- Closes the right front corner of a quadcopter's body and guards the camera's flank from knocks.
- Datum: axis of a 5 mm round post, which stands between two decks 23 mm apart. The cheek goes over the post from above, before the upper deck, and must neither rattle nor turn on it.
- Camera bracket: an upright 2 mm plate, its outer face 4.8 mm inboard and its front edge 1.8 mm aft of the datum.
- Lens hood: its side is about 8.7 mm inboard and must stay free as the camera tilts.
- A side panel begins 6.5 mm aft.
- The lower deck ends 4.7 mm ahead.
- 500 a year, for outdoor use.

The shape is small and undercut, and 500 a year won't repay a mould with slides, so it is sintered in PA12.

It is 22.7 mm high, 0.3 mm less than the space between the decks. PA12 is too stiff to stretch over the post, and a plain bore would either bind or rattle. The bore therefore has six crush ribs, reamed to 4.92 mm across for the 5 mm post, with flutes out to 5.3 mm between them and a lead-in at the lower end.

One post can't stop it turning. The inner side has a step that wraps the bracket's front corner, with 0.05 mm to its outer face and to its front edge.

Sintering strays by about 0.2 mm either way, too much for fits sintered straight to size: ribs at 5.12 mm rattle on the post, a step 0.2 mm out overlaps the bracket by 0.15 mm, and a cheek 23.2 mm high holds the upper deck off the post. The ribs are therefore sintered at 4.7 mm, so that the reamer always has something to cut. The step's two faces carry 0.3 mm to spare and are milled to size from the reamed bore, with the cutter coming from the inner side, which keeps the corner square for the bracket. The height needs no finishing: at 22.7 mm it stays 0.1 to 0.5 mm clear of the upper deck. The model below is the part as sintered.

The post can shift by 0.1 mm on its screw in the lower deck, twice the step's gap, so that screw is tightened only once the cheek is on.

The inner face is 7.7 mm inboard, about 1 mm from the lens hood. Beside the lens the front leans back toward the top. The aft end stops 0.2 mm short of the side panel, and the front is flush with the deck.

The part in build123d (millimetres):

```python
"""Right cheek, mirrored from the left one. The origin is the craft's middle, on the lower deck's top face; the nose points to -y, and the post's axis is at x = -18.3, y = -67.8."""

import functools
from build123d import *

UP = (Align.CENTER, Align.CENTER, Align.MIN)
DECK_GAP = 23
NOSE_POST = (18.3, -67.8)
STANDOFF_D = 5
SLEEVE_BORE = 5.3
SLEEVE_FLUTE = 2.4
CRUSH = 0.08
REAM_STOCK = 0.22  # the ribs are sintered at 4.7, and reamed to 4.92
DECK_PLAY = 0.3  # sintering strays by 0.2, and the upper deck must rest on the post
# Keyed on the camera plate's edge: the step's two faces carry 0.3, and are milled to x = 13.55 and y = -66.05 from the reamed bore
CHEEK_PLAN = ((10.6, -65.75), (10.6, -70), (12.5, -72.5), (18, -72.5), (21.6, -69), (21.6, -63), (19.5, -61.5), (13.25, -61.5), (13.25, -65.75))


@functools.cache
def sleeve_bore():
    """The room for a standoff: six flutes leave six crush ribs, which start behind a lead-in."""
    with BuildPart() as bore:
        Cylinder((STANDOFF_D - CRUSH - REAM_STOCK) / 2, DECK_GAP, align=UP)
        with PolarLocations((SLEEVE_BORE - SLEEVE_FLUTE) / 2, 6, 30):
            Cylinder(SLEEVE_FLUTE / 2, DECK_GAP, align=UP)
        Cone(SLEEVE_BORE / 2 + 0.05, STANDOFF_D / 2 - CRUSH, 1, align=UP)
    return bore.part


@functools.cache
def make_left_cheek():
    with BuildPart() as cheek:
        with BuildSketch():
            Polygon(*CHEEK_PLAN, align=None)
        extrude(amount=DECK_GAP - DECK_PLAY)
        with Locations(NOSE_POST):
            add(sleeve_bore(), mode=Mode.SUBTRACT)
        with BuildSketch(Plane.YZ.offset(10)):  # the rib beside the lens leans back, and is undercut at the deck
            Polygon((-73, 6), (-68, DECK_GAP), (-73, DECK_GAP), align=None)
            Polygon((-73, 0), (-68.5, 0), (-68.5, 2.5), (-73, 5), align=None)
        extrude(amount=3.8, mode=Mode.SUBTRACT)
        with BuildSketch(Plane.XZ.offset(71.8)):  # sunk facet on the front
            Polygon((14.8, 4), (20, 15), (20, 21), (14.8, 21), align=None)
        extrude(amount=2, mode=Mode.SUBTRACT)
    return cheek.part


with BuildPart() as cheek:
    add(make_left_cheek())
    mirror(about=Plane.YZ, mode=Mode.REPLACE)

result = cheek.part
```
